This piece is the wall of the mixer's trough. It wraps two end walls, 6 mm thick and 600 mm apart inside, shaped as a half circle of 168 mm radius about the shaft with straight sides rising 284 mm above it. A 25 mm wide stiffening hoop sits outside each end wall and is welded to the shell too. A rotor 324 mm across turns inside. Feed leaves at the bottom middle through at least 100 cm², shut from below by a curved gate 170 mm wide that reaches from 19° on one side of the bottom to 35° on the other. The left top edge takes a removable rim on three M6 studs and, 45 mm down at mid-length, an M18 switch. A lid slides out over the right edge. Dry or damp feed; 300 a year.

One sheet can make both sides and the bottom, so the trough has no seam where the ribbons sweep. I use 2 mm mild steel, laser-cut flat, with its flange folded on the brake and the U then rolled to 168 mm inside. That leaves the rotor 6 mm. Feed pressure is slight, and end walls and hoops hold the shape. The shell is 662 mm long, which runs it 25 mm past each end wall to cover the hoops.

The outlet is 140 mm long and spans 14° each way, about 114 cm². The gate then overlaps it by 15 mm at each side and by 5°, also 15 mm, at its tip.

The right edge turns outward in a flange reaching 30 mm, which stiffens the free edge and gives the lid a smooth surface to slide on. The left edge stays plain, with three 6 mm holes 13 mm below it for the studs and an 18.5 mm hole for the switch. The shell is painted after welding.

The part in FreeCAD (millimetres):

```python
"""Shell. The origin lies at mid-length on the left side's outer face, level with the top edge; x runs down, y to the right and z along the shaft."""

import math

import FreeCAD as App
import Part
from FreeCAD import Vector

TROUGH_R, TROUGH_L, SIDE, SHELL_T, FLANGE = 168, 600, 284, 2, 28
SHELL_R = TROUGH_R + SHELL_T
WALL_T = 6
WALL_Y = TROUGH_L / 2 + WALL_T
RIB_W = 25
SHELL_Y = WALL_Y + RIB_W
RIM_STUDS, RIM_STUD_DROP = (-270, 0, 270), 13  # the side rim comes off to let the rotor out
SWITCH_HOLE = 18.5
SWITCH_DROP = 45
OUTLET_ARC, OUTLET_L = 14, 140

RIM_HOLES = [(RIM_STUD_DROP, z) for z in RIM_STUDS]

# centre of the bend between the right side and the flange
BEND_X, BEND_Y = 2 * SHELL_T, 2 * SHELL_R + SHELL_T
FLANGE_Y = BEND_Y + FLANGE
C45 = math.cos(math.radians(45))


def line(a, b):
    return Part.LineSegment(Vector(*a, -SHELL_Y), Vector(*b, -SHELL_Y)).toShape()


def arc(a, b, c):
    return Part.Arc(Vector(*a, -SHELL_Y), Vector(*b, -SHELL_Y), Vector(*c, -SHELL_Y)).toShape()


profile = Part.Wire([
    line((0, 0), (SIDE, 0)),
    arc((SIDE, 0), (SIDE + SHELL_R, SHELL_R), (SIDE, 2 * SHELL_R)),
    line((SIDE, 2 * SHELL_R), (BEND_X, 2 * SHELL_R)),
    arc(
        (BEND_X, 2 * SHELL_R),
        (BEND_X - SHELL_T * C45, BEND_Y - SHELL_T * C45),
        (BEND_X - SHELL_T, BEND_Y),
    ),
    line((BEND_X - SHELL_T, BEND_Y), (SHELL_T, FLANGE_Y)),
    line((SHELL_T, FLANGE_Y), (0, FLANGE_Y)),
    line((0, FLANGE_Y), (0, BEND_Y)),
    arc(
        (0, BEND_Y),
        (BEND_X - 2 * SHELL_T * C45, BEND_Y - 2 * SHELL_T * C45),
        (BEND_X, BEND_Y - 2 * SHELL_T),
    ),
    line((BEND_X, BEND_Y - 2 * SHELL_T), (SIDE, SHELL_R + TROUGH_R)),
    arc((SIDE, SHELL_R + TROUGH_R), (SIDE + TROUGH_R, SHELL_R), (SIDE, SHELL_T)),
    line((SIDE, SHELL_T), (0, SHELL_T)),
    line((0, SHELL_T), (0, 0)),
])
shell = Part.Face(profile).extrude(Vector(0, 0, 2 * SHELL_Y))

# outlet
reach = SHELL_R + SHELL_T
spread = reach * math.tan(math.radians(OUTLET_ARC))
apex = Vector(SIDE, SHELL_R, -OUTLET_L / 2)
outlet = Part.Face(Part.makePolygon([
    apex,
    apex + Vector(reach, -spread, 0),
    apex + Vector(reach, spread, 0),
    apex,
])).extrude(Vector(0, 0, OUTLET_L))
shell = shell.cut(outlet)

rim_holes = [Part.makeCylinder(6 / 2, 60, Vector(x, -30, z), Vector(0, 1, 0)) for x, z in RIM_HOLES]
switch_hole = Part.makeCylinder(SWITCH_HOLE / 2, 60, Vector(SWITCH_DROP, -30, 0), Vector(0, 1, 0))
shell = shell.cut(rim_holes + [switch_hole])

result = shell
Part.show(result)
```
